This piece closes the top of a steel hood behind a patient's calf and hangs a linear drive in it. From the ankle axis, the hood is 138 mm wide inside, its rear wall's inner face is 96 mm behind with 28 mm corners, and its rim is 258 mm high. It has 4.5 mm screw holes in each side, 31.5 mm behind and 249.5 mm high, and four in the rear wall, 31 mm either side of the middle at 229.5 and 247.5 mm. The drive pushes up or pulls down with 500 N at a pin 72 mm behind, in a bracket 39 mm wide welded underneath. A 2 mm steel rib, 15 mm deep, is welded underneath too, and runs across the hood from one side to the other at 43 to 45 mm behind. A 138 mm wide cuff with 60 mm corners and its back at 42 mm must pass in front. An aerial with an M10 stud and a clip for the drive's cable also need a place. The unit must lift out for service, with access from outside only. 2,000 a year.

Since screws go in from outside and nobody can reach behind the walls, the plate brings its own threads: 5.4 mm holes take six clinch nuts, on faces folded down to meet the walls. It is 2 mm S235, laser cut and folded on the press brake, with 2 mm reliefs beside each fold.

Two side tabs are 25 mm wide and reach down to 241 mm. Their holes come near the fold: the edge is 1.8 mm from where the bend starts, 2 mm sheet wants about 4 mm, and folding would pull holes cut to full size out of round for the nuts. So the blank has 2 mm holes there, 3.5 mm from the bend, and they are drilled out to 5.4 mm after folding. That makes 4,000 holes to drill a year. The rear flange is 76 mm wide and reaches 222 mm, below the lower screws. The 500 N at the pin splits by distance: 500 × 24 / 64.5 = 186 N goes to the two side screws, 93 N each, and 314 N to the four rear ones, 79 N each. The rib, not the bare sheet, takes the front share out to the side tabs: 93 × 69 = 6,420 N mm at most, on a section of 2 × 15² / 6 = 75 mm³, is 86 MPa.

The folded faces lie against the walls, and the plate's other edges clear them by 0.3 mm. Its front is cut out round the cuff with the same gap. A 10.5 mm hole takes the aerial's stud and a 4 mm hole a pressed stud for the clip.

CAD program (FreeCAD, mm):

```python
"""Top plate."""

import math
import FreeCAD as App
import Part
from FreeCAD import Vector

SHEET = 2
STAND_W = 75
BUSH_FLANGE_T = 2
CALF_W = STAND_W - SHEET - BUSH_FLANGE_T
CALF_IN = CALF_W - SHEET
WRAP_X = 98
WRAP_R = 30
WRAP_TOP = 258
SIDE_SCREW_AT = (31.5, 249.5)
REAR_SCREWS = [(y, z) for y in (-31, 31) for z in (229.5, 247.5)]
CUFF_REAR = 42
CUFF_R = 60
TOP_PLAY, TOP_FRONT, TOP_TAB_X, TOP_TAB_LOW = 0.3, 10, (22, 47), 241
CLINCH_HOLE = 5.4
STUD_D = 4
TOP_UNDER = WRAP_TOP - SHEET
TOP_FLANGE_W = 38
CLEVIS_LOW = 222
CLIP_AT = (50, -4)
CLIP_REACH = 11.5
AERIAL_AT = (68, 32)
AERIAL_HOLE = 10.5


def bend_at(before, corner, after):
    """Unit vectors into and out of a corner, and the angle that it turns through (left is positive)."""
    before, corner, after = (Vector(p[0], p[1], 0) for p in (before, corner, after))
    a, b = (corner - before).normalize(), (after - corner).normalize()
    return a, b, math.atan2(a.cross(b).z, a.dot(b))


def outline(corners):
    """A face from corners, each sharp or with its own radius."""
    stops = []
    for before, corner, after in zip(corners[-1:] + corners[:-1], corners, corners[1:] + corners[:1]):
        point, r = Vector(corner[0], corner[1], 0), sum(corner[2:])
        a, b, turn = bend_at(before, corner, after)
        reach = r * math.tan(abs(turn) / 2)
        middle = point + (b - a).normalize() * (r / math.cos(turn / 2) - r)
        stops.append((point - a * reach, middle, point + b * reach))
    edges = []
    for (start, middle, end), following in zip(stops, stops[1:] + stops[:1]):
        if start.distanceToPoint(end) > 1e-6:
            edges.append(Part.Arc(start, middle, end).toShape())
        if end.distanceToPoint(following[0]) > 1e-6:
            edges.append(Part.LineSegment(end, following[0]).toShape())
    return Part.Face(Part.Wire(edges))


def beside(path, gap):
    """The path that runs parallel to another, gap to its left."""
    corners = []
    for k, corner in enumerate(path):
        before = path[k - 1] if k else [2 * p - q for p, q in zip(corner[:2], path[1])]
        after = path[k + 1] if k + 1 < len(path) else [2 * p - q for p, q in zip(corner[:2], path[-2])]
        a, b, turn = bend_at(before, corner, after)
        point = Vector(corner[0], corner[1], 0) + Vector(0, 0, 1).cross(a + b).normalize() * (gap / math.cos(turn / 2))
        corners.append((point.x, point.y, *(r - math.copysign(1, turn) * gap for r in corner[2:])))
    return corners


def strip(path, t):
    """Section of a folded sheet: path is its outer face, and the metal lies to the left of it."""
    return outline(path + beside(path, t)[::-1])


def mirrored(half):
    """A path on the near side, carried on through its mirror image on the far side."""
    return half + [(x, -y, *r) for x, y, *r in half[::-1]]


rear, side, (front, back) = WRAP_X - SHEET, CALF_IN - TOP_PLAY, TOP_TAB_X
root, heel, relief = CALF_IN - 2 * SHEET - 2, rear - 2 * SHEET - 2, TOP_FLANGE_W + 2

plate = outline(mirrored([(TOP_FRONT, -side, 1), (front - 2, -side, 0.8), (front - 2, -root), (back + 2, -root), (back + 2, -side, 0.8),
                          (rear - TOP_PLAY, -side, WRAP_R - SHEET - TOP_PLAY), (rear - TOP_PLAY, -relief, 0.8), (heel, -relief)]))
plate = plate.extrude(Vector(0, 0, SHEET))
cuff = outline(mirrored([(-50, -CALF_IN - TOP_PLAY), (CUFF_REAR + TOP_PLAY, -CALF_IN - TOP_PLAY, CUFF_R + TOP_PLAY)]))
plate = plate.cut(cuff.extrude(Vector(0, 0, SHEET)))
plate = plate.cut(Part.makeCylinder(STUD_D / 2, SHEET, Vector(CLIP_AT[0] + CLIP_REACH, CLIP_AT[1], 0)))  # for the cable clip's stud
plate = plate.cut(Part.makeCylinder(AERIAL_HOLE / 2, SHEET, Vector(*AERIAL_AT, 0)))
plate.translate(Vector(0, 0, TOP_UNDER))

# side tabs
tab = strip([(CALF_IN, TOP_TAB_LOW), (CALF_IN, WRAP_TOP, 2 * SHEET), (root, WRAP_TOP)], SHEET)
tab.Placement = App.Placement(Vector(front, 0, 0), App.Rotation(Vector(1, 1, 1), 120))
tab = tab.extrude(Vector(back - front, 0, 0))
plate = plate.multiFuse([tab, tab.mirror(Vector(0, 0, 0), Vector(0, 1, 0))]).removeSplitter()
ends = [e for e in plate.Edges if e.BoundBox.ZMax < TOP_TAB_LOW + 0.1 and abs(e.Length - SHEET) < 0.01]
plate = plate.makeFillet(2, ends)

# rear flange
flange = strip([(rear, CLEVIS_LOW), (rear, WRAP_TOP, 2 * SHEET), (heel, WRAP_TOP)], SHEET)
flange.Placement = App.Placement(Vector(0, TOP_FLANGE_W, 0), App.Rotation(Vector(1, 0, 0), 90))
flange = flange.extrude(Vector(0, -2 * TOP_FLANGE_W, 0))
plate = plate.fuse(flange).removeSplitter()
ends = [e for e in plate.Edges if e.BoundBox.ZMax < CLEVIS_LOW + 0.1 and abs(e.Length - SHEET) < 0.01]
plate = plate.makeFillet(3, ends)

# so near the fold, these are 2 mm in the blank and drilled out after folding
plate = plate.cut(Part.makeCylinder(CLINCH_HOLE / 2, 2 * CALF_IN + 2, Vector(SIDE_SCREW_AT[0], -CALF_IN - 1, SIDE_SCREW_AT[1]), Vector(0, 1, 0)))
for y, z in REAR_SCREWS:
    plate = plate.cut(Part.makeCylinder(CLINCH_HOLE / 2, SHEET + 2, Vector(rear - SHEET - 1, y, z), Vector(1, 0, 0)))

result = plate
Part.show(result)
```
